- One hand lifts a wet pool robot by this part: 250 N upward at its middle.
- Datum: mid-plane x = 0; z = 0 on the seat; y = 0 on the line of the outermost screws, positive away from the machine.
- It sits on a 3 mm base strip, and together they bridge two rails whose inner faces are 144 mm either side of the mid-plane.
- Thread-forming screws, 3.5 × 16, come from below into the handle: (±134, 0) and (±120, 8) through the rails' arms and the strip; (±40, 35) through the strip only.
- Two upright webs on each arm rise 9 mm above the seat between x 117 and the rail, and must fit inside.
- The machine's end wall bows out to y 19 at the middle, with its top edge 38 mm below the seat. Above it the machine's cowl starts at y 23 and slopes inward over a rounded shoulder at y 15, 26 mm below the seat. Fingers need room there.
- Wet hands, chlorine, sun.
- 30,000 a year.

Between the inner arm screws the handle is a beam of 240 mm. Lifted at the middle it sees 250 × 240 / 4 = 15 N m.

A channel open below gives stiffness with even walls and leaves a simple mould. It is injection moulded in ASA with 3.5 mm walls, about 27 mm wide and 23 mm high at the grip. Treated as a plain channel 22 mm high, to allow for its rounded and sloping top edges (I about 10,400 mm⁴, 14 mm to the lower edge) it reaches about 20 MPa, mostly as compression in the open edges.

An open channel twists easily, so a zigzag of ribs crosses it from wall to wall. The plan bows outward to follow the end wall, which puts the grip over free space for the fingers. At the middle the strip's inner edge clears the cowl's shoulder by about 25 mm (9.5 mm across, 23 mm down). Bare fingers, some 20 mm thick, go through, but carrying handles usually leave 30 mm or more: try it with a large hand before the mould is cut. If it is too tight, the grip must bow about 10 mm further out. The grip stands nearly 4 mm proud over the middle 198 mm or so.

Six bosses take the screws from below, so the top stays closed. The hollow ends drop over the arms' webs.

The part in build123d (millimetres):

```python
"""Carrying handle, drawn where it sits in the machine: the brief's y = 0 is y = 186 here, and its seat is z = 273."""

from functools import cache
from math import atan2, copysign, cos, radians, tan
from build123d import *

WALL = 3.5  # of the handle
THIN = 3  # of the base strip, whose underside is at HANDLE_Z
DRAFT = 0.6
PILOT = 2.9
BOSS = 7.6
HANDLE_Z, HANDLE_HALF, HANDLE_GRIP_X, HANDLE_WIDTH = 270, 143.8, 99, 27
HANDLE_ROWS = ((0, 211, 292), (50, 206, 291.5), (100, 189, 290.5), (146, 165, 289))  # x, y of the near edge, z of the top
HANDLE_SCREWS = ((120, 194), (134, 186))
HANDLE_BRACES = (0, 17, 34, 46, 63, 80, 97, 113)  # x where the zigzag of ribs in the handle meets its walls
HANDLE_BASE_SCREW = (40, 221.3)


def plane(axis, at=0):
    """The plane across an axis. Its coordinates are (y, z), (x, z) or (x, y)."""
    return {"x": Plane.YZ.offset(at), "y": Plane.XZ.offset(-at), "z": Plane.XY.offset(at)}[axis]


def outline(corners, inset=0, on=Plane.XY):
    """A closed outline through corners (u, v) or (u, v, radius), moved inward by inset."""
    spots = [Vector(*c[:2]) for c in corners]
    ring = list(zip(spots[-1:] + spots, spots, spots[1:] + spots[:1], corners))
    hand = copysign(1, sum(p.cross(q).Z for _, p, q, _ in ring))
    bends = []
    for before, p, after, corner in ring:
        a, b = (p - before).normalized(), (after - p).normalized()
        turn = atan2(a.cross(b).Z, a.dot(b))
        p += Vector(-a.Y - b.Y, a.X + b.X) * (hand * inset / (1 + a.dot(b)))
        r = max(corner[2] - inset * copysign(1, turn * hand), 0.4) if corner[2:] and corner[2] else 0
        run = r * tan(abs(turn) / 2)
        bends.append([p - a * run, p + (b - a).normalized() * r * (1 / cos(turn / 2) - 1), p + b * run] if r else [p])
    bends = [[on.from_local_coords(p) for p in bend] for bend in bends]
    edges = []
    for bend, following in zip(bends, bends[1:] + bends[:1]):
        edges += [Edge.make_three_point_arc(*bend)] if len(bend) > 1 else []
        edges.append(Edge.make_line(bend[-1], following[0]))
    return Wire(edges)


def rect(u0, u1, v0, v1, r=0):
    return ((u0, v0, r), (u1, v0, r), (u1, v1, r), (u0, v1, r))


def both_sides(half):
    """Corners given for +u, followed by their mirror images."""
    return (*half, *((-c[0], *c[1:]) for c in reversed(half) if c[0]))


def stepped(corners, axis, *levels):
    """A straight loft of one outline through levels (place, inset)."""
    return Solid.make_loft([outline(corners, inset, plane(axis, at)) for at, inset in levels], ruled=True)


def lean(length, draft=DRAFT):
    return abs(length) * tan(radians(draft))


def tapered(corners, axis, start, end, inset=0, draft=DRAFT):
    """An extrusion with draft, which narrows from start to end."""
    return stepped(corners, axis, (start, inset), (end, inset + lean(end - start, draft)))


def rod(axis, u, v, start, end, d, draft=0):
    """A boss or hole along an axis; with draft it narrows from start to end."""
    on = plane(axis, start)
    way = plane(axis, end).origin - on.origin
    foot = Plane(on.from_local_coords((u, v)), z_dir=way)
    if draft:
        return Solid.make_cone(d / 2, d / 2 - lean(way.length, draft), way.length, foot)
    return Solid.make_cylinder(d / 2, way.length, foot)


def pilot(axis, u, v, mouth, floor):
    """The cored hole for a thread-forming screw."""
    return rod(axis, u, v, mouth, floor, PILOT, DRAFT)


def box(x0, x1, y0, y1, z0, z1):
    return Solid.make_box(abs(x1 - x0), abs(y1 - y0), abs(z1 - z0), Plane((min(x0, x1), min(y0, y1), min(z0, z1))))


def flipped(shape):
    return shape.mirror(Plane.YZ)


def paired(*shapes):
    return [*shapes, *map(flipped, shapes)]


def along(line, u):
    """The height of a line of corners at u."""
    (u0, v0, *_), (u1, v1, *_) = next(pair for pair in zip(line, line[1:]) if u <= pair[1][0])
    return v0 + (v1 - v0) * (u - u0) / (u1 - u0)


def handle_loft(t, rise):
    rows = [*((-x, *rest) for x, *rest in HANDLE_ROWS[:0:-1]), *HANDLE_ROWS]
    sections = []
    for x, y, top in rows:
        width = HANDLE_WIDTH * (1 + (x / 400) ** 2)
        corners = ((y - 1, HANDLE_Z - 12), (y + width + 1, HANDLE_Z - 12), (y + width - 0.5, top + rise, 7), (y + 10, top + rise + 0.5, 10), (y + 2, top + rise - 5, 4))
        sections.append(outline(corners, t - rise / 4, plane("x", x)))
    return Solid.make_loft(sections)


@cache
def handle_skin(t):
    """The bow, with its grip standing proud in the middle."""
    return (handle_loft(t, 0) + (handle_loft(t, 3) & stepped(rect(-HANDLE_GRIP_X, HANDLE_GRIP_X, 100, 300), "z", (250, t - 8), (300, t + 4)))).solid()


def handle_screws():
    return both_sides((*HANDLE_SCREWS, HANDLE_BASE_SCREW))


def handle_braces():
    """Ribs that cross the channel from wall to wall, so that it doesn't twist."""
    spots = [(x, along([row[:2] for row in HANDLE_ROWS], x) + 1 + (HANDLE_WIDTH + 1) * (k % 2)) for k, x in enumerate(HANDLE_BRACES)]
    plans = [((x0 - 1.2, y0), (x0 + 1.2, y0), (x1 + 1.2, y1), (x1 - 1.2, y1)) for (x0, y0), (x1, y1) in zip(spots, spots[1:])]
    return paired(*(tapered(plan, "z", HANDLE_Z + 25, HANDLE_Z + THIN + 0.5, -0.15) for plan in plans))


with BuildPart() as handle:
    add(handle_skin(0))
    add(handle_skin(WALL) - handle_braces(), mode=Mode.SUBTRACT)
    add(box(-HANDLE_HALF, HANDLE_HALF, 100, 300, HANDLE_Z + THIN, 320), mode=Mode.INTERSECT)
    for x, y in handle_screws():
        top = along([row[::2] for row in HANDLE_ROWS], abs(x)) + 3 * (abs(x) < HANDLE_GRIP_X)
        add(rod("z", x, y, top - 1.6, HANDLE_Z + THIN, BOSS, DRAFT))
        add(pilot("z", x, y, HANDLE_Z + THIN, top - 2.8), mode=Mode.SUBTRACT)

result = handle.part
```
